- Seals an incubator's chamber mouth against a hinged inner door frame, and closes the gap between chamber and cabinet front.
- The mouth is 490 x 665 mm inside, with 30 mm corners. Its edge is 0.8 mm sheet, flush with the cabinet's front face.
- The front panel is 1 mm thick. Its opening lies 3.8 mm outside the chamber's inner face all round.
- The shut frame's rear face has a flat rim, 5 mm in front of the panel, 510 x 700 mm outside and 453 x 641 mm inside. Within the rim the frame reaches 15 mm into the mouth.
- Door fittings on the panel start 13.5 mm outside the chamber's inner face. Behind the mouth's edge, 10 mm of depth is free.
- Shelves 470 mm wide pass through.
- A hand lever draws the frame shut, so the seal must yield easily.
- Air at 45 °C and near saturation; wiped with 70 % ethanol.
- 2,000 a year.

The frame has to seal along 2.3 m with the pull of one hand lever, so I use a lip that bends instead of a solid bead. It is about 1.4 mm thick, leans inward and stands 6.2 mm off the panel. The frame stops at 5 mm and bends it by 1.2 mm.

The ring is compression moulded in silicone, which stands the wet heat and ethanol. Moulded whole, it has no joint to leak and keeps its section round the 30 mm corners.

The lip grows from a 2 mm band that covers the chamber's edge and the gap, and laps the panel by 9 mm. It ends 0.5 mm short of the door fittings.

Three legs hold the band without glue. Two grip the chamber's edge; the outer one is 8 mm deep and leans in by 0.5 mm, so it presses on the sheet. The third snaps through the panel's opening and hooks 1 mm behind it.

CAD program (CadQuery, mm):

```python
"""Chamber gasket. A lip that the frame bends by 1.2, on a band; two legs of its foot grip the liner's edge, and the third snaps behind the front panel."""

import cadquery as cq

SHEET = 1
THIN = 0.8
ROOM_W = 490
ROOM_H = 665
ROOM_R = 30
MOUTH_GAP = 3.8


def outline(*corners):
    """A face through these corners; a third number rounds its corner."""
    points = [corner[:2] for corner in corners]
    face = cq.Sketch().polygon(points + points[:1])
    for x, y, radius in (corner for corner in corners if len(corner) == 3):
        face = face.reset().vertices(cq.selectors.NearestToPointSelector((x, y, 0))).fillet(radius)
    return face.reset()


def ring(section, width, height, corner):
    """A section in (outward, z), led round a rounded rectangle."""
    plan = (
        cq.Workplane("XY")
        .moveTo(width / 2, 0)
        .vLineTo(height / 2 - corner)
        .tangentArcPoint((-corner, corner))
        .hLineTo(corner - width / 2)
        .tangentArcPoint((-corner, -corner))
        .vLineTo(corner - height / 2)
        .tangentArcPoint((corner, -corner))
        .hLineTo(width / 2 - corner)
        .tangentArcPoint((corner, corner))
        .close()
    )
    return cq.Workplane("XZ", origin=(width / 2, 0, 0)).placeSketch(section).sweep(plan)


foot = [(THIN, 0), (0.3, -8), (1.4, -8), (2, 0), (3, 0), (3.1, -6), (3.9, -6), (MOUTH_GAP + 1, -2), (MOUTH_GAP + 1, -SHEET),
        (MOUTH_GAP + 0.4, -SHEET), (MOUTH_GAP + 0.4, 0)]
lip = [(13, 0), (13, 2, 1), (10, 2), (3.6, 6.35, 0.5), (2.9, 5.3, 0.5), (7.4, 2), (-1.6, 2, 1)]
inner_leg = [(-1.2, -5), (-0.6, -5), (0, -3.5), (0, 0)]

result = ring(outline(*foot, *lip, *inner_leg), ROOM_W, ROOM_H, ROOM_R)
```
